Design the cover over the root of a quadcopter's left rear arm. Datum: centreline x = 0, tail toward +y, bottom plate's top z = 0, mm.

- The arm, 6 thick and 30 wide at its root, lies on the bottom plate. It runs outboard and 30 degrees toward the tail, to a motor at (177, 156), and ends about 148 from it.
- The top plate spans z 26 to 29 and ends 9.5 outboard of two hexagon standoffs, 5 across flats, at (78.9, 87.8) and (68.9, 105.2).
- Three 2 mm motor wires lie on the arm.
- A 20 mm battery strap runs across, right under the top plate, at y = 29.
- A transmitter at (0, 31.25) blows warm air sideways, which must get out.
- A 3 mm tail panel stands at y 86.2 to 89.2 with its edge at x = 27. Plugging in the battery pushes it toward the nose with 60 N, which its tabs take into both plates.
- A side panel ends at y = 24.2.
- 12,000 a year.

One moulding in glass-filled nylon does all these jobs, with 1.8 mm walls, which sunk panels and a flute in the roof thin to about 0.9 mm, and to 0.75 mm beside one standoff. Two sleeves slip over the standoffs, so the plates trap the fairing without screws.

Its walls stand on the bottom plate near the body and step up 6 mm over the arm. The step's edges lean 4 degrees, because the mould's halves meet there. Outboard of the top plate a roof slopes down along the arm to a notch of 7.4 by 2.6 mm for the wires.

An L-shaped rib runs up the inside at the tail. At its top it lies 0.05 mm in front of the tail panel; the fairing's rear wall closes the groove behind the panel. The rib steadies the panel's edge but takes next to none of the plug's push, since the fairing can slip about 0.25 mm on its standoffs, while slots in the plates stop the panel's tabs after 0.1 mm. The tabs, 16 and 7 mm wide and 3 mm thick, can take all of it: 60 / (23 x 3) = 0.9 MPa in shear, which is little for phenolic laminate.

Under the top plate the side wall is cut 2.5 mm lower, from its front end to y = 40, for the strap. Below that cut, 22 holes of 2 mm let out the transmitter's air, about 69 mm² in all.

The part in FreeCAD (millimetres):

```python
"""Left rear fairing. The bottom plate's top lies at z = 13 here, not at 0."""

import math
import FreeCAD as App
import Part
from FreeCAD import Vector

REST_H = 10
PLATE_T = 3
ARM_T = 6
POST_H = 20
Z_BOTTOM = REST_H
Z_ARM = Z_BOTTOM + PLATE_T
Z_ARM_TOP = Z_ARM + ARM_T
Z_TOP = Z_ARM_TOP + POST_H
Z_DECK = Z_TOP + PLATE_T
LONG_POST_H = Z_TOP - Z_ARM
WALL = 1.8
DRAFT = 1
BORE_DRAFT = 0.6
SHUT_OFF = 4  # the lean of an edge along which a mould's halves meet
POST_BORE = 6.25
SLEEVE_D = 9
REAR_MOTOR, REAR_SWEEP = (177, 156), 30


def rear(s, t):
    c, n = math.cos(math.radians(REAR_SWEEP)), math.sin(math.radians(REAR_SWEEP))
    return (REAR_MOTOR[0] + s * c - t * n, REAR_MOTOR[1] + s * n + t * c)


REAR_ARM = App.Placement(Vector(*REAR_MOTOR, 0), App.Rotation(Vector(0, 0, 1), REAR_SWEEP))
REAR_POSTS = [rear(-119, t) for t in (-10, 10)]
REAR_HALF = 15
REAR_DECK_END = -109.5
SEAM_S = -144
HIP = [(22, 24.5), (22, 49), (31, 58), rear(-167, -REAR_HALF)]
TAIL_CORNER = rear(-155, REAR_HALF)
EAR_X = 37.5
STRAP_SLOT = (22, 2.5)  # passes a 20 mm strap, which comes with the pack or the payload
DECK_STRAPS = (-29, 29)  # each of the pack's straps runs under the top plate from slot to slot, in a way of the slots' size
REAR_NOSE = [(REAR_DECK_END + 0.2, 15, 41.8, 2), (-105, 14.1, 41.8, 4), (-93, 11.8, 29.6, 3), (-76, 8.4, 25.8, 2)]
RECESS = 0.8
WIRE_NOTCH = (7.4, 2.6)
HIP_PANELS = [(-164.3, -147.8, 16, 35.3), (-137, -114.8, 22, 35.5)]  # s from, s to, z from, z to
VENT_Y, VENT_Z, VENT_D, VENT_PITCH = 37, 27, 2, 3.2
VENT_FIELD_END, VENT_FIELD_Z, VENT_FIELD_DEPTH = 47, (18, 34.8), 0.7
TAIL_PANEL_Y, TAIL_PANEL_T, TAIL_PANEL_W = 86.2, PLATE_T, 54


def lean(height, angle=DRAFT):
    return abs(height) * math.tan(math.radians(angle))


def rectangle(u0, u1, v0, v1):
    return [(u0, v0), (u1, v0), (u1, v1), (u0, v1)]


def inset(points, by):
    """The polygon with its sides moved inward; by is one distance, or one for each side."""
    by = by if isinstance(by, list) else [by] * len(points)
    sides = list(zip(points, [*points[1:], points[0]]))
    way = math.copysign(1, sum(a[0] * b[1] - a[1] * b[0] for a, b in sides))
    lines = []
    for (a, b), d in zip(sides, by):
        u, v = way * (a[1] - b[1]) / math.dist(a, b), way * (b[0] - a[0]) / math.dist(a, b)
        lines.append((u, v, u * a[0] + v * a[1] + d))
    return [((c * v - w * b) / (a * v - b * u), (a * w - u * c) / (a * v - b * u)) for (a, b, c), (u, v, w) in zip([lines[-1], *lines], lines)]


def outline(points, z=0.0, radius=0.0):
    """The closed wire through the points at height z, with its corners rounded if there is a radius."""
    corners = [Vector(x, y, z) for x, y in points]
    if not radius:
        return Part.makePolygon([*corners, corners[0]])
    arcs = []
    for a, b, c in zip([corners[-1], *corners], corners, [*corners[1:], corners[0]]):
        u, v = (a - b).normalize(), (c - b).normalize()
        half = u.getAngle(v) / 2
        middle = (u + v).normalize()
        reach = radius / math.tan(half)
        arcs.append(Part.Arc(b + u * reach, b + middle * (radius / math.sin(half) - radius), b + v * reach).toShape())
    edges = []
    for arc, following in zip(arcs, [*arcs[1:], arcs[0]]):
        edges += [arc, Part.makeLine(arc.Vertexes[-1].Point, following.Vertexes[0].Point)]
    return Part.Wire(edges)


def drafted(points, plane, height, angle=DRAFT, radius=0.0):
    """A prism on the plane that narrows as it leaves it."""
    far = lean(height, angle)
    ends = [outline(points, 0, radius), outline(inset(points, far), height, radius and radius - far)]
    return Part.makeLoft(ends, True, True).transformed(plane.toMatrix())


def pin(at, way, d, length, angle=BORE_DRAFT):
    """A round boss or cored hole, d across at its start, that narrows along its way."""
    if angle:
        return Part.makeCone(d / 2, d / 2 - lean(length, angle), length, at, way)
    return Part.makeCylinder(d / 2, length, at, way)


def level(z):
    return App.Placement(Vector(0, 0, z), App.Rotation())


UP, DOWN = Vector(0, 0, 1), Vector(0, 0, -1)
REAR_PLAN = [*HIP, rear(REAR_DECK_END, -REAR_HALF), rear(-78, -8.8), rear(-76, -6.8), rear(-76, 6.8), rear(-78, 8.8), rear(REAR_DECK_END, REAR_HALF), TAIL_CORNER,
             (24, TAIL_CORNER[1]), (24, 80), (16, 70), (16, HIP[0][1])]


def nose_roof(rows, under=0.0):
    """All that lies below the top plate and a fairing's sloping, chamfered nose, in the arm's frame."""
    rows = [*rows, (rows[-1][0] + 2, rows[-1][1] - 0.3, rows[-1][2] - 0.5, rows[-1][3])]
    sections = []
    for (s, half, z, edge), steep in zip(rows, (1, 1.3, 1.3, 1, 1)):
        top, flat = z - under * steep, half - edge - under * 0.4
        points = [(-half - 3, 0), (half + 3, 0), (half + 3, top - half - 3 + flat), (flat, top), (-flat, top), (-half - 3, top - half - 3 + flat)]
        sections.append(Part.makePolygon([Vector(s, u, v) for u, v in [*points, points[0]]]))
    nose = Part.makeLoft(sections, True, True)
    deck = Part.makeBox(120, 160, Z_TOP, Vector(rows[0][0] - 120, -80, 0))
    return nose.fuse(deck).removeSplitter()


def fairing_body(plan, open_sides, floor, arm, rows, under=0.0, past=0.0):
    """A fairing's outer body, or with under its room, which runs past the sides that are open to the fuselage."""
    sides = [under] * (len(plan) - open_sides) + [-past] * open_sides
    body = drafted(inset(plan, sides), level(floor), Z_DECK - floor, BORE_DRAFT)
    return body.common(nose_roof(rows, under).transformed(arm.toMatrix()))


def rear_body(under=0.0, past=0.0):
    return fairing_body(REAR_PLAN, 4, Z_ARM, REAR_ARM, REAR_NOSE, under, past)


def nose_details(fairing, arm, rows, posts):
    """Sleeves for the standoffs, the flute down the nose, and the notch for the motor wires."""
    sleeves = [pin(Vector(x, y, Z_TOP), DOWN, SLEEVE_D, POST_H) for x, y in posts]
    fairing = fairing.fuse(sleeves).removeSplitter()
    for x, y in posts:
        fairing = fairing.cut(pin(Vector(x, y, Z_ARM_TOP), UP, POST_BORE + 2 * lean(POST_H, BORE_DRAFT), POST_H))
    s0, s2 = rows[1][0], rows[3][0]
    flute = drafted([(s0 + 2.5, -4.4), (s2 - 3, -3), (s2 - 3, 3), (s0 + 2.5, 4.4)], level(Z_DECK), -POST_H, radius=1.5)
    flute = flute.cut(nose_roof(rows, RECESS))
    fairing = fairing.cut(flute.transformed(arm.toMatrix()))
    return fairing.cut(wire_notch(arm, rows))


def wire_notch(arm, rows):
    points = rectangle(rows[-1][0] - 3, rows[-1][0] + 1, -WIRE_NOTCH[0] / 2, WIRE_NOTCH[0] / 2)
    return drafted(points, arm * level(Z_ARM_TOP), WIRE_NOTCH[1], 5)


def arm_seat():
    """What the rear arm takes from under its fairing."""
    return drafted(rectangle(SEAM_S - lean(ARM_T / 2, SHUT_OFF), 100, -150, 150), REAR_ARM * level(Z_ARM), ARM_T, SHUT_OFF)


def strap_way(y):
    """The room of one of the pack's straps under the top plate, where it crosses a rear fairing."""
    return drafted(rectangle(0, EAR_X, y - STRAP_SLOT[0] / 2, y + STRAP_SLOT[0] / 2), level(Z_TOP - STRAP_SLOT[1]), PLATE_T, -5)


def wall_plane(a, b):
    """The upright plane through a and b; it faces to the right of that way."""
    along, out = Vector(b[0] - a[0], b[1] - a[1], 0), Vector(b[1] - a[1], a[0] - b[0], 0)
    return App.Placement(Vector(*a, 0), App.Rotation(along, UP, out, "XYZ"))


def sunk_panel(plane, u0, u1, z0, z1, corner=3, depth=RECESS + 0.15):
    points = [(u0 + corner, z0), (u1, z0), (u1, z1 - corner), (u1 - corner, z1), (u0, z1), (u0, z0 + corner)]
    return drafted(points, plane, -depth, 45)


def vent_field():
    """The sunk field round the vent; it runs out behind the waist panel."""
    (x, y), (z0, z1) = HIP[0], VENT_FIELD_Z
    points = [(x + RECESS, z0 - 2 * RECESS), (x + RECESS, z1 + 2 * RECESS), (x - VENT_FIELD_DEPTH, z1), (x - VENT_FIELD_DEPTH, z0)]
    return drafted(points, wall_plane((0, y - 1), (1, y - 1)), y - 1 - VENT_FIELD_END, BORE_DRAFT)


def make_left_rear_fairing():
    flank, hip = wall_plane(rear(0, -REAR_HALF), rear(1, -REAR_HALF)), wall_plane(HIP[1], HIP[2])
    fairing = rear_body().cut(rear_body(WALL, 2))
    for room in (arm_seat(), strap_way(DECK_STRAPS[1]), vent_field()):
        fairing = fairing.cut(room)
    fairing = nose_details(fairing, REAR_ARM, REAR_NOSE, REAR_POSTS)
    for panel in HIP_PANELS:
        fairing = fairing.cut(sunk_panel(flank, *panel))
    fairing = fairing.cut(sunk_panel(hip, 2.4, 10.4, *HIP_PANELS[0][2:]))
    seam = [rear(SEAM_S - 1.2 + u, -REAR_HALF - v) for u, v in [(0, -0.7), (0.9, 0.2), (-0.9, 0.2)]]
    fairing = fairing.cut(Part.Face(outline(seam, Z_ARM + 1.5)).extrude(UP * (Z_TOP - Z_ARM)))
    for row in range(-2, 3):
        for k in range(4 + row % 2):
            at = Vector(HIP[0][0], VENT_Y + (k - 1.5 - row % 2 / 2) * VENT_PITCH, VENT_Z + row * VENT_PITCH * 0.87)
            fairing = fairing.cut(pin(at, Vector(-1, 0, 0), VENT_D, WALL + 0.5, 0))
    x, y = TAIL_PANEL_W / 2 + 0.2, TAIL_PANEL_Y - 0.05  # groove for the tail panel
    rail = [(x - 2.6, y), (x - 2.6, y - 1.6), (x + 1.6, y - 1.6), (x + 1.6, y + TAIL_PANEL_T + 1.5), (x, y + TAIL_PANEL_T + 1.5), (x, y)]
    return fairing.fuse(drafted(rail, level(Z_TOP), -LONG_POST_H, BORE_DRAFT)).removeSplitter()


result = make_left_rear_fairing()
Part.show(result)
```
